Middle housing of a small outdoor servo, 100,000 a year. It carries motor, gear pins, output bearing and sensor. Millimetres; z=0 at the servo's base, x=y=0 at its centre.
- Cover below z=1.6 (36×15); top case above z=16.4. Four 1.6 screws pass through on 32.2×11.2.
- Motor ⌀12×13, x=-9.55, face z=14.9; two M1.6×3 screws at y=±4.25; ⌀1.3 clocking hole 4.25 toward -x. Its ⌀3.2 pinion reaches z=17.6.
- Pin ⌀1.5, x=-2.35, foot z=12.6. Its ⌀12.3 wheel runs at z=16.55 to 17.45 and enters sideways.
- Pin ⌀1.2, x=-8.5, foot z=18.5, side load 40 N at z=24.2. The top case holds the upper ends of both pins, from z=25.85. Its gear rests at z=20.7, with a ⌀4 skirt bore below.
- Bearing, bore 4×2.5, x=5.9, from z=17.8, 125 N.
- Sensor ⌀9 beneath it, ears z=11.2, screws at radius 6.4, 40°; ⌀2.2 shaft rises through the bearing.
- Board's top z=2.8.
- Grommet, neck 5×3.6, in the +x wall, z=3.4.

Everything here hangs on one level, so I make a tube with a 1 mm deck at z = 14.9 to 15.9 and 1 mm walls. It is moulded in PA6-GF30, which is stiff enough for the pins and takes formed threads.

- The wheel and the second pin want the same space. A hood over the motor pinion, open toward the wheel, carries that pin's ⌀3.5 boss, and the wheel passes beneath. A core pin forms the hood through the deck.
- Pin holes are 0.01 under size and have floors, which set the pins' height.
- The bearing sits on a ⌀3.99 post, hollow for the sensor's shaft. Three gussets brace its foot against the 125 N. The fourth side is cut flat, about 0.17 mm clear of the wheel.
- The upper lips are left out at mid-length, so the wheel can slide in.
- A ⌀1.2 peg clocks the motor. Four ribs end at z = 2.8, where the board lies against them.
- The grommet's notch opens downward, so the grommet goes in with its lead attached.

The model, in CadQuery:

```python
"""Middle case."""

import math
import cadquery as cq

CASE_L, CASE_W, CORNER_R = 36, 15, 1
DRAFT, WALL, TOP_WALL, RIB, INNER_R = 0.5, 1, 0.9, 0.8, 0.3
LOWER_SEAM, UPPER_SEAM = 1.6, 16.4
SCREW_PITCH = (32.2, 11.2)
SCREW_HOLE = 1.8
SCREW_PILOT = 1.35
POST_R = 1.75
LIP_PLAY = 0.03
LEAD_IN = 0.3
LIP_H = 1
DECK_Z, DECK_TOP = 14.9, 15.9


class Gear:
    def __init__(self, module, teeth, shift, tip_d):
        self.module, self.teeth, self.shift, self.tip_d = module, teeth, shift, tip_d


FINE, COARSE = 0.3, 0.4  # modules; the fine one is the finest hob's
MOTOR_PINION, WHEEL_1 = Gear(FINE, 8, 0.5, 3.2), Gear(FINE, 40, -0.5, 12.3)
PINION_2, WHEEL_3 = Gear(FINE, 8, 0.35, 3.14), Gear(FINE, 33, -0.35, 10.26)
PINION_3, OUTPUT_WHEEL = Gear(COARSE, 11, 0.55, 5.6), Gear(COARSE, 30, -0.42, 12.46)
EDGE = 0.1
SLIP = 0.01
LIGHT_PRESS = 0.01
MIDDLE_PIN_D = 1.5
MIDDLE_PIN_Z = 12.6
SECOND_PIN_D = 1.2
SECOND_PIN_Z = 18.5
PIN_BOSS_D = 3.5
GEAR_1_Z = 16.55
PINION_2_Z = 20.7
HOOD_R, HOOD_CEILING, HOOD_TOP, HOOD_REACH, SHUT_OFF = 2, 17.8, 18.5, 0.85, 3


def centres(a, b):
    return a.module * ((a.teeth + b.teeth) / 2 + a.shift + b.shift)


OUTPUT_X = 5.9
MIDDLE_X = OUTPUT_X - centres(PINION_3, OUTPUT_WHEEL)
SECOND_X = MIDDLE_X - centres(PINION_2, WHEEL_3)
MOTOR_X = MIDDLE_X - centres(MOTOR_PINION, WHEEL_1)
OUTPUT_Z = 17.8
LOWER_BEARING, DECK_BOSS_D, DECK_BOSS_FLAT = (4, 9, 2.5), 4.9, 1.9  # 618/4; the first wheel passes the boss's flat
MOTOR_D = 12
MOTOR_SCREW_PITCH = 8.5
MOTOR_SEAT_Z = 16.3
MOTOR_PEG_R, MOTOR_PEG_D, MOTOR_PEG_H = 4.25, 1.2, 1  # a peg of the deck clocks the motor by a third hole in its face
POCKET_PLAY, POCKET_H, POCKET_CHEEKS = 0.06, 6, (-3, 4)
POT_D = 9
POT_Z = 11.2
POT_SHAFT_HOLE = 2.45
POT_RING_H = 1.4
POT_EAR_R = 6.4
POT_EAR_ANGLE = 40
POT_EAR_D = 3.2
BOARD_T = 0.8
BOARD_Z = 2
BOARD_RIB_Y = 5.9
LEAD_Z = BOARD_Z + BOARD_T + 0.6
GROMMET_NECK_W = 5
ON_BASE = (True, True, False)
CORNERS = [(i * SCREW_PITCH[0] / 2, j * SCREW_PITCH[1] / 2) for i in (-1, 1) for j in (-1, 1)]
MOTOR_SCREWS = [(MOTOR_X, j * MOTOR_SCREW_PITCH / 2) for j in (-1, 1)]
POT_EARS = [(i * POT_EAR_R * math.cos(math.radians(POT_EAR_ANGLE)), i * POT_EAR_R * math.sin(math.radians(POT_EAR_ANGLE))) for i in (-1, 1)]
POT_SCREWS = [(OUTPUT_X + x, y) for x, y in POT_EARS]
GROMMET_NECK_H = 2 * (LEAD_Z - LOWER_SEAM)


def level(z, x=0):
    return cq.Workplane("XY", origin=(x, 0, z))


def lean(height, angle=DRAFT):
    return height * math.tan(math.radians(angle))


SEAM_L, SEAM_W = (size - 2 * lean(UPPER_SEAM - LOWER_SEAM) for size in (CASE_L, CASE_W))


def room_plan(plane, length, width, post_r=POST_R):
    """The hollow of a case part: a rectangle less the four screw posts."""
    a, b = length / 2, width / 2
    x, y = SCREW_PITCH[0] / 2, SCREW_PITCH[1] / 2
    u, v = x - post_r, y - post_r
    m = post_r * math.sqrt(0.5)
    return (
        plane.moveTo(a, -v)
        .lineTo(a, v)
        .lineTo(x, v)
        .threePointArc((x - m, y - m), (u, y))
        .lineTo(u, b)
        .lineTo(-u, b)
        .lineTo(-u, y)
        .threePointArc((m - x, y - m), (-x, v))
        .lineTo(-a, v)
        .lineTo(-a, -v)
        .lineTo(-x, -v)
        .threePointArc((m - x, m - y), (-u, -y))
        .lineTo(-u, -b)
        .lineTo(u, -b)
        .lineTo(u, -y)
        .threePointArc((x - m, m - y), (x, -v))
        .close()
    )


def hollow(length, width, post_r, z0, z1):
    """A plan drawn up from z0 to z1, its sides leaning in by the draft and its upper edge rounded."""
    inset = lean(z1 - z0)
    upper = room_plan(level(z0), length, width, post_r).workplane(offset=z1 - z0)
    prism = room_plan(upper, length - 2 * inset, width - 2 * inset, post_r + inset).loft(ruled=True)
    return prism.faces(">Z").edges().fillet(INNER_R)


def lips(length, width):
    """Locating lips along the four walls of a hollow, between its screw posts."""
    length, width = length - 2 * LIP_PLAY, width - 2 * LIP_PLAY
    long_lip = (
        cq.Workplane("XY", origin=(0, (width - RIB) / 2, UPPER_SEAM))
        .box(SCREW_PITCH[0] - 2 * POST_R - 2 * LEAD_IN, RIB, LIP_H, centered=ON_BASE)
        .edges(">Y and >Z")
        .chamfer(LEAD_IN)
    )
    short_lip = (
        level(UPPER_SEAM, (length - RIB) / 2)
        .box(RIB, SCREW_PITCH[1] - 2 * POST_R - 2 * LEAD_IN, LIP_H, centered=ON_BASE)
        .edges(">X and >Z")
        .chamfer(LEAD_IN)
    )
    return long_lip.union(long_lip.mirror("XZ")).union(short_lip).union(short_lip.mirror("YZ"))


def drafted(places, d, z0, z1, angle=DRAFT):
    """Round bosses or core pins, d across at z0 and narrowing toward z1."""
    way, height = cq.Vector(0, 0, math.copysign(1, z1 - z0)), abs(z1 - z0)
    cones = [cq.Solid.makeCone(d / 2, d / 2 - lean(height, angle), height, cq.Vector(x, y, z0), way) for x, y in places]
    return cq.Workplane(obj=cq.Compound.makeCompound(cones))


def hood_room():
    """The motor pinion's room, through the deck and under the hood and the second pin's boss."""
    return (
        level(DECK_Z, (MOTOR_X + SECOND_X) / 2)
        .slot2D(SECOND_X - MOTOR_X + 2 * HOOD_R, 2 * HOOD_R)
        .extrude(HOOD_CEILING - DECK_Z, taper=SHUT_OFF)
    )


def grommet_notch(x, depth):
    """The grommet's notch, a little wider at the seam."""
    top = GROMMET_NECK_W / 2
    bottom = top + lean(GROMMET_NECK_H, SHUT_OFF)
    z0, z1 = LEAD_Z - GROMMET_NECK_H / 2, LEAD_Z + GROMMET_NECK_H / 2
    return (
        cq.Workplane("YZ", origin=(x, 0, 0))
        .polyline([(-bottom, z0), (bottom, z0), (top, z1), (-top, z1)])
        .close()
        .extrude(depth)
        .edges("|X and >Z")
        .fillet(0.6)
    )


bore, _, width = LOWER_BEARING
inner_l, inner_w = CASE_L - 2 * WALL, CASE_W - 2 * WALL
case = (
    level(LOWER_SEAM)
    .placeSketch(cq.Sketch().rect(CASE_L, CASE_W).vertices().fillet(CORNER_R))
    .extrude(UPPER_SEAM - LOWER_SEAM, taper=DRAFT)
    .faces("<Z or >Z")
    .edges()
    .chamfer(EDGE)
)

# Hollow below the deck and a tray above it
case = case.cut(hollow(inner_l, inner_w, POST_R + 0.1, LOWER_SEAM, DECK_Z))
tray_l, tray_w = (size - 2 * (TOP_WALL + LIP_PLAY + RIB) for size in (SEAM_L, SEAM_W))
case = case.cut(room_plan(level(DECK_TOP), tray_l, tray_w).extrude(UPPER_SEAM - DECK_TOP))

# Lips locate the top case; they are left out where the first wheel slides in
case = case.union(lips(SEAM_L - 2 * TOP_WALL, SEAM_W - 2 * TOP_WALL))
case = case.cut(level(UPPER_SEAM, MIDDLE_X).box(WHEEL_1.tip_d + 1, CASE_W, LIP_H, centered=ON_BASE))
case = case.cut(level(DECK_TOP, MIDDLE_X).circle(WHEEL_1.tip_d / 2 + LEAD_IN).extrude(LIP_H))

# Motor pocket with its peg, and beside it the foot of the middle pin's boss
pocket_r = MOTOR_D / 2 + WALL
cheeks = (
    level(DECK_Z, MOTOR_X + sum(POCKET_CHEEKS) / 2)
    .rect(POCKET_CHEEKS[1] - POCKET_CHEEKS[0], inner_w + 0.6)
    .extrude(-POCKET_H, taper=DRAFT)
)
pocket_end = (
    level(DECK_Z, MOTOR_X)
    .moveTo(0, -pocket_r)
    .threePointArc((pocket_r, 0), (0, pocket_r))
    .close()
    .extrude(-POCKET_H, taper=DRAFT)
)
case = case.union(cheeks).union(pocket_end)
case = case.union(drafted([(MIDDLE_X, 0)], PIN_BOSS_D, DECK_Z, MIDDLE_PIN_Z - RIB))
case = case.cut(drafted([(MOTOR_X, 0)], MOTOR_D + POCKET_PLAY + 2 * lean(POCKET_H), DECK_Z - POCKET_H, DECK_Z))
case = case.cut(drafted([(MOTOR_X, 0)], MOTOR_D + 0.5, DECK_Z - POCKET_H, DECK_Z - POCKET_H + 0.4, 30))
peg = level(DECK_Z, MOTOR_X - MOTOR_PEG_R).circle(MOTOR_PEG_D / 2).extrude(-MOTOR_PEG_H)
case = case.union(peg.faces("<Z").edges().chamfer(LEAD_IN))

# The potentiometer's ring and screw bosses, and four ribs that the board lies against
case = case.union(level(DECK_Z, OUTPUT_X).circle(POT_D / 2 + RIB + 0.05).circle(POT_D / 2 + 0.05).extrude(-POT_RING_H))
for x, y in POT_SCREWS:
    side = math.copysign(1, y)
    r, foot = side * (POT_EAR_D / 2 + 0.05), side * (inner_w / 2 + 0.2)
    case = case.union(
        level(DECK_Z)
        .moveTo(x - r, y)
        .threePointArc((x, y - r), (x + r, y))
        .lineTo(x + r, foot)
        .lineTo(x - r, foot)
        .close()
        .extrude(POT_Z - DECK_Z, taper=DRAFT)
    )
case = case.union(
    level(DECK_Z)
    .pushPoints([(x, side * (BOARD_RIB_Y + 0.4)) for x, y in POT_SCREWS for side in (-1, 1)])
    .rect(WALL + 0.1, WALL)
    .extrude(BOARD_Z + BOARD_T - DECK_Z, taper=DRAFT)
)

# Output boss with three gussets, and the middle pin's boss
case = case.union(drafted([(OUTPUT_X, 0)], DECK_BOSS_D, DECK_TOP, OUTPUT_Z))
journal = level(OUTPUT_Z, OUTPUT_X).circle((bore - SLIP) / 2).extrude(width - EDGE)
case = case.union(journal.faces(">Z").edges().chamfer(LEAD_IN))
case = case.cut(
    level(OUTPUT_Z + width, OUTPUT_X - DECK_BOSS_FLAT - WALL / 2)
    .rect(WALL, DECK_BOSS_D)
    .extrude(DECK_TOP - OUTPUT_Z - width, taper=DRAFT)
)
gusset = (
    cq.Workplane("XZ", origin=(OUTPUT_X, 0, 0))
    .polyline([(2, DECK_TOP), (4.6, DECK_TOP), (2, OUTPUT_Z - LEAD_IN)])
    .close()
    .extrude(RIB / 2, both=True)
)
for angle in (-90, 0, 90):
    case = case.union(gusset.rotate((OUTPUT_X, 0, 0), (OUTPUT_X, 0, 1), angle))
case = case.union(drafted([(MIDDLE_X, 0)], PIN_BOSS_D, DECK_TOP, GEAR_1_Z, 5))

# Seats for the motor's screws
case = case.union(drafted(MOTOR_SCREWS, 3.2, DECK_TOP, MOTOR_SEAT_Z, 5))

# A hood over the motor pinion, open toward the first wheel, carries the second pin
hood_r = HOOD_R + RIB + 0.05
hood_y = math.sqrt(hood_r**2 - HOOD_REACH**2)
case = case.union(
    level(DECK_TOP, MOTOR_X)
    .moveTo(HOOD_REACH, hood_y)
    .threePointArc((-hood_r, 0), (HOOD_REACH, -hood_y))
    .close()
    .extrude(HOOD_TOP - DECK_TOP, taper=DRAFT)
)
case = case.union(drafted([(SECOND_X, 0)], PIN_BOSS_D, HOOD_CEILING, PINION_2_Z))
case = case.cut(hood_room())

# Holes; the pins are pressed down to the floors of theirs
for x, d, bottom, top in ((MIDDLE_X, MIDDLE_PIN_D, MIDDLE_PIN_Z, GEAR_1_Z), (SECOND_X, SECOND_PIN_D, SECOND_PIN_Z, PINION_2_Z)):
    case = case.cut(level(bottom, x).circle((d - LIGHT_PRESS) / 2).extrude(top - bottom))
    case = case.cut(drafted([(x, 0)], d + LEAD_IN, top, top - LEAD_IN, 30))
case = case.cut(drafted([(OUTPUT_X, 0)], POT_SHAFT_HOLE + 2 * lean(OUTPUT_Z + width - DECK_Z), DECK_Z, OUTPUT_Z + width))
case = case.cut(drafted(CORNERS, SCREW_HOLE + 2 * lean(UPPER_SEAM - LOWER_SEAM), LOWER_SEAM, UPPER_SEAM))
case = case.cut(level(DECK_Z).pushPoints(MOTOR_SCREWS).circle(SCREW_HOLE / 2).extrude(MOTOR_SEAT_Z - DECK_Z))
case = case.cut(level(POT_Z).pushPoints(POT_SCREWS).circle(SCREW_PILOT / 2).extrude(DECK_TOP - RIB - POT_Z))

# The grommet's notch
case = case.cut(grommet_notch(inner_l / 2 - 0.5, WALL + 1))

result = case
```
